A rod guide with a 13 mm ball and a nose 8.5 mm across sits in a conical seat in an actuator's floor, and this part keeps it there from behind while letting it swing at least 4 degrees each way and stopping it before 5.5. Measured from the floor's inner face, the ball's centre is 2 mm up, the nose ends at 11 mm, where an 11 mm collar on the rod lands on it, and a clamping plate with a 16 mm hole, whose middle can be raised to suit, presses this part's edge to the floor. Loads are only the rod's friction, but the stack of sheets varies by up to 0.5 mm and must never pinch the ball; 200,000 a year, at -40 to 125 °C.

The loads are light, so thin sheet is enough: 0.6 mm DC01, drawn as a flanged cup, pierced, tumbled and zinc plated. The flange is 20 mm across and lies under the clamping plate. The cup is 14.3 mm across and passes through the plate's hole.

Above the flange the wall closes in at 65 degrees to form the ball's rear seat. It is set back to give 0.6 mm of end play, more than the 0.5 mm by which the stack can vary.

The cup then necks to a sleeve with a 9.8 mm mouth. The nose meets this mouth at 4.6 degrees, or at 4.9 degrees if friction has dragged the ball back to the rear seat. That holds only while the ball is centred, and a rod pressed against the stop pushes it across. The cup's bore is therefore 13.1 mm, which leaves the ball only 0.05 mm a side and stops the swing between about 4.3 and 5.3 degrees wherever the ball lies. With a 13.2 mm bore and a 9.9 mm mouth it would end only at about 6 degrees, half a degree past the limit. The top stands 9.8 mm above the floor, so the rod's collar lands on the nose and stays 1.2 mm clear of the steel, or about 0.7 mm when swung.

The model, in OpenSCAD:

```openscad
// Guide retainer. It stands along z, with the floor's inner face, on which the flange lies, at z = 1.

$fn = 96;
eps = 0.01;

CAN_T = 1;
SOCKET_R = 6.65;
SOCKET_SLOPE = 60;
FLOOR = CAN_T / 2;
BALL_R = 6.5;
NOSE_L = 9;
PIVOT = FLOOR + (BALL_R + CAN_T / 2) / cos(SOCKET_SLOPE) - SOCKET_R * tan(SOCKET_SLOPE);
RETAINER_T = 0.6;
RETAINER_R = 6.85;
RETAINER_RIM_R = 10;
SLEEVE_R = 5.9;
RETAINER_HOLE = 9.8;  // the cup's bore and the mouth together limit the swing
SEAT_SLOPE = 65;
BALL_PLAY = 0.6;  // end play
RETAINER_Z = CAN_T + RETAINER_T / 2;
RETAINER_TOP = PIVOT + NOSE_L - 1.5;
SEAT_APEX = PIVOT + BALL_PLAY + (BALL_R + RETAINER_T / 2) / cos(SEAT_SLOPE);

// [r, z, bend radius] along the middle of the wall
RETAINER = [
    [0, RETAINER_TOP],
    [SLEEVE_R, RETAINER_TOP, 1],
    [SLEEVE_R, SEAT_APEX - SLEEVE_R * tan(SEAT_SLOPE), 1.5],
    [RETAINER_R, SEAT_APEX - RETAINER_R * tan(SEAT_SLOPE), 5],
    [RETAINER_R, RETAINER_Z, 1.2],
    [RETAINER_RIM_R, RETAINER_Z]
];

function heading(a, b) = atan2(b[1] - a[1], b[0] - a[0]);
function left(angle) = [-sin(angle), cos(angle)];
function reverse(list) = [for (i = [len(list) - 1 : -1 : 0]) list[i]];

// One face of the wall, at a distance to the left of its middle line.
function wall_face(rows, distance) =
    let (last = len(rows) - 1)
    [
        [rows[0][0], rows[0][1]] + left(heading(rows[0], rows[1])) * distance,
        for (i = [1 : last - 1])
            let (
                start = heading(rows[i - 1], rows[i]),
                turn = heading(rows[i], rows[i + 1]) - start,
                bend = sign(turn) * rows[i][2],  // positive to the left
                centre = [rows[i][0], rows[i][1]]
                    + bend * (left(start) - tan(turn / 2) * [cos(start), sin(start)]),
                steps = ceil(abs(turn) * $fn / 360)
            )
            for (k = [0 : steps])
                centre + left(start + turn * k / steps) * (distance - bend),
        [rows[last][0], rows[last][1]] + left(heading(rows[last - 1], rows[last])) * distance
    ];

// Half section of a round piece of even thickness.
module section(rows, thickness) {
    // out along one face of the wall, back along the other
    polygon(concat(
        wall_face(rows, thickness / 2),
        reverse(wall_face(rows, -thickness / 2))
    ));
}

module retainer() {
    rotate_extrude()
        difference() {
            section(RETAINER, RETAINER_T);
            translate([-eps, 0])
                square([RETAINER_HOLE / 2 + eps, RETAINER_TOP + RETAINER_T]);
        }
}

retainer();
```
